- Purpose: hold a 17 g camera above a small quadcopter's flight board. Full thrust loads it with 0.53 N; the craft may also hit a gate at 2 m/s.
- Datum: craft's centre, y to the tail, z = 0 at the tops of the frame's posts.
- Posts: 2.6 mm, at (±18.03, 0) and (0, ±18.03), for 1.2 mm tapping screws with 2.3 mm heads. A 4.8 mm grommet round each ends at z -0.3 and wants 0.2 of squeeze.
- Camera board: underside at z 5.9; M2 countersunk screws, 3.8 mm heads below, at (±12.5, 14) and (±12.5, -16).
- Lens holder block: 10 wide, y -18.5 to -15.5, underside at z 4.4; it must not slide forward or sideways.
- Memory card: 11 wide, leaves its socket at y 17, underside z 4.6; a fingernail must get under it.
- Propellers: 40 mm, shafts at (±26.5, ±26.5); beyond 14 mm radius the blades reach z 0.6.
- Ducts: one round each propeller, 44.8 mm across its rim, whose top lies at z 2.1.
- 5 a year, for indoor use.

The camera's screws stand within the propeller discs, so nothing may hang below the plate there. A 2 mm plate spans all eight points at z 2.4 to 4.4, which leaves almost 2 mm over the blades, but only 0.3 mm over the ducts' rims, so the plate can't grow downward. Countersinks take the screw heads flush.

Only the four legs go down, at the posts. Each is 4.9 mm across, covers the grommet and drops 0.5 mm over the post's top. The post stops it when the grommet is squeezed by 0.2 mm, so the camera's load goes into the frame. The leg is hollow from above, and its 1 mm floor takes the screw head.

Bosses 1.5 mm high lift the camera board to its level. Two corner guides, with 0.1 mm of play, stop the lens block at its front and sides. A 1 mm deep recess under the card makes room for the nail. Two windows of 9.5 x 22 mm save about 0.8 g.

It is printed flat in PA12, legs and bosses included, with no tooling for five pieces.

The part in FreeCAD (millimetres):

```python
"""Carrier. z = 0 is the plate's underside; x and y are those of the frame."""

import math
import FreeCAD as App
import Part
from FreeCAD import Vector

BOARD_HOLES = 25.5  # the standard square of micro flight boards
POST_AT = math.hypot(BOARD_HOLES, BOARD_HOLES) / 2
SPIGOT_D, SPIGOT_TOP, SPIGOT_IN = 2.6, 24.2, 0.5  # it passes the grommet, and the carrier's leg seats on it
LEAD_IN = 0.15
CAMERA_Y, SCREWS_X, SCREWS_Y = -1, 25, 30
CAMERA_SCREW = 2
CAMERA_HOLE_D = 2.3
CAMERA_HEAD_D, CAMERA_HEAD_H = 3.8, 1.2  # countersunk, ISO 2009: flush over the propellers
CARRIER_Z, CARRIER_T, CARRIER_EDGE_R = 26.6, 2, 2.7
CARRIER_BOSS_D, CARRIER_BOSS_H = 4.5, 1.5
LEG_D, LEG_BORE, LEG_FLOOR, LEG_HOLE_D, LEG_PLAY = 4.9, 2.8, 1, 1.5, 0.3
LEG_H = CARRIER_Z - SPIGOT_TOP + SPIGOT_IN  # seated, it squeezes the grommet by 0.2
CARRIER_WINDOW_W, CARRIER_WINDOW_L, CARRIER_WINDOW_PITCH = 9.5, 22, 12
GUIDE_T, GUIDE_H, GUIDE_LIP_T, GUIDE_LIP_AT, GUIDE_PLAY = 1, 2, 0.9, 3.8, 0.1  # the pocket of the lens holder
NAIL_ROOM_W, NAIL_ROOM_H = 13, 1  # under the memory card's tail
CARD_MOUTH_Y = 18
CARD_L = 15
HOLDER_BACK = -15.5
HOLDER_W = 10
HOLDER_BLOCK_L = 3
CAMERA_SCREWS = [(x * SCREWS_X / 2, y * SCREWS_Y / 2) for x, y in ((-1, -1), (1, -1), (-1, 1), (1, 1))]


def polar(radius, angle):
    return radius * math.cos(math.radians(angle)), radius * math.sin(math.radians(angle))


def polygon(points):
    """A flat face at z = 0 from (x, y) corners."""
    corners = [Vector(x, y, 0) for x, y in points]
    return Part.Face(Part.makePolygon(corners + corners[:1]))


def top_edges(shape, z):
    return [e for e in shape.Edges if e.BoundBox.ZMin > z - 0.01]


def countersink():
    """The seat of a camera screw's head."""
    r = CAMERA_HEAD_D / 2 + 0.1
    rim = CAMERA_HEAD_H - r + CAMERA_SCREW / 2
    cone = Part.makeCone(r, CAMERA_SCREW / 2, CAMERA_HEAD_H - rim, Vector(0, 0, rim))
    return Part.makeCylinder(r, rim).fuse(cone)


def holder_guides():
    """Two corners that take the front of the lens holder's block; the camera's boards back it."""
    side, front = HOLDER_W / 2 + GUIDE_PLAY, HOLDER_BACK - HOLDER_BLOCK_L - GUIDE_PLAY
    guide = polygon([
        (side, HOLDER_BACK),
        (side, front),
        (GUIDE_LIP_AT, front),
        (GUIDE_LIP_AT, front - GUIDE_LIP_T),
        (side + GUIDE_T, front - GUIDE_LIP_T),
        (side + GUIDE_T, HOLDER_BACK),
    ]).extrude(Vector(0, 0, GUIDE_H))
    guide = guide.makeChamfer(0.3, top_edges(guide, GUIDE_H))
    return [guide, guide.mirror(Vector(0, 0, 0), Vector(1, 0, 0))]


posts = [polar(POST_AT, a) for a in (0, 90, 180, 270)]
screws = [(x, y + CAMERA_Y) for x, y in CAMERA_SCREWS]
corners = sorted(posts + screws, key=lambda p: math.atan2(p[1], p[0]))
seat_r = (SPIGOT_D + LEG_PLAY) / 2

plate = polygon(corners).makeOffset2D(CARRIER_EDGE_R)
carrier = plate.extrude(Vector(0, 0, CARRIER_T))
carrier = carrier.makeChamfer(0.3, top_edges(carrier, CARRIER_T))

cuts = []
for x in (-CARRIER_WINDOW_PITCH / 2, CARRIER_WINDOW_PITCH / 2):
    window = Part.makeBox(CARRIER_WINDOW_W, CARRIER_WINDOW_L, CARRIER_T,
                          Vector(x - CARRIER_WINDOW_W / 2, CAMERA_Y - CARRIER_WINDOW_L / 2, 0))
    uprights = [e for e in window.Edges if e.BoundBox.ZLength > CARRIER_T / 2]
    cuts.append(window.makeFillet(2, uprights))
cuts.append(Part.makeBox(NAIL_ROOM_W, CARD_L, NAIL_ROOM_H,
                         Vector(-NAIL_ROOM_W / 2, CAMERA_Y + CARD_MOUTH_Y, CARRIER_T - NAIL_ROOM_H)))
carrier = carrier.cut(cuts)

bosses = [Part.makeCylinder(CARRIER_BOSS_D / 2, CARRIER_BOSS_H, Vector(x, y, CARRIER_T)) for x, y in screws]
guides = [g.translated(Vector(0, 0, CARRIER_T)) for g in holder_guides()]

# Hollow legs seat on the posts' spigots and sink the screw heads
legs = [Part.makeCylinder(LEG_D / 2, LEG_H, Vector(x, y, -LEG_H)) for x, y in posts]
carrier = carrier.multiFuse(bosses + guides + legs).removeSplitter()

bore_h = CARRIER_T + LEG_H - SPIGOT_IN - LEG_FLOOR
for x, y in posts:
    bore = Part.makeCylinder(LEG_BORE / 2, bore_h, Vector(x, y, CARRIER_T - bore_h))
    lead_in = Part.makeCone(seat_r + LEAD_IN, seat_r, LEAD_IN, Vector(x, y, -LEG_H))
    seat = Part.makeCylinder(seat_r, SPIGOT_IN - LEAD_IN, Vector(x, y, LEAD_IN - LEG_H))
    hole = Part.makeCylinder(LEG_HOLE_D / 2, LEG_H + CARRIER_T, Vector(x, y, -LEG_H))
    carrier = carrier.cut(bore).cut(lead_in.fuse(seat)).cut(hole)
for x, y in screws:
    hole = Part.makeCylinder(CAMERA_HOLE_D / 2, CARRIER_T + CARRIER_BOSS_H, Vector(x, y, 0))
    carrier = carrier.cut(hole).cut(countersink().translated(Vector(x, y, 0)))

result = carrier.removeSplitter()
Part.show(result)
```
